Where two arms of a platform's scissor cross, this piece gives the inner arm a proper bearing length for the pivot. The shop needs 60 a year.

- The inner arm is S355 plate, 10 mm thick and 44 mm wide at the crossing. It carries 179 N m there.
- The pivot is a shoulder screw of 16 mm. Its shoulder ends 24.4 mm inward from the inner arm's outer face; an M12 thread with washer and nut follows.
- The outer arm, 10 mm thick with a plain bush, turns on the same shoulder 2.8 mm outside the inner arm. In that gap a thrust washer, 28 mm across and 2.5 mm thick, runs against the boss's end.
- Load across the pivot: 4.2 kN from the rider plus 1.4 kN from a gas spring, 5.6 kN at worst.
- The left and right pivots must share one axis.

A 10 mm plate alone would hold the screw over too short a length. The boss is 24 mm long, and the shoulder runs right through it and 0.4 mm beyond. The nut therefore tightens on the shoulder, and the thread takes no bending.

The load acts in the middle of the outer arm, 7.8 mm from the boss's face when the two faces are flush. That bends the shoulder with 44 N m, or 109 MPa.

An outside diameter of 28 mm gives a 6 mm wall and still leaves almost 8 mm of arm on each side. I turn it from S355 bar, like the arm it is welded to. Welding would pull a finished bore out of line, so the 16.02 mm bore is reamed afterwards, both sides in one pass. Small chamfers at both mouths lead the screw in.

CAD program (CadQuery, mm):

```python
"""Pivot boss. Welded through an inner arm, and reamed afterwards. z = 0 is its middle, 12 mm inward from the arm's outer face"""

import cadquery as cq

CENTRE_D = 16
CENTRE_BOSS = (28, 24)
CENTRE_BORE = CENTRE_D + 0.02

(d, length), hole = CENTRE_BOSS, CENTRE_BORE
result = (
    cq.Workplane("XY")
    .circle(d / 2)
    .circle(hole / 2)
    .extrude(length / 2, both=True)
    .faces("<Z or >Z")
    .edges()
    .chamfer(0.5)
)
```
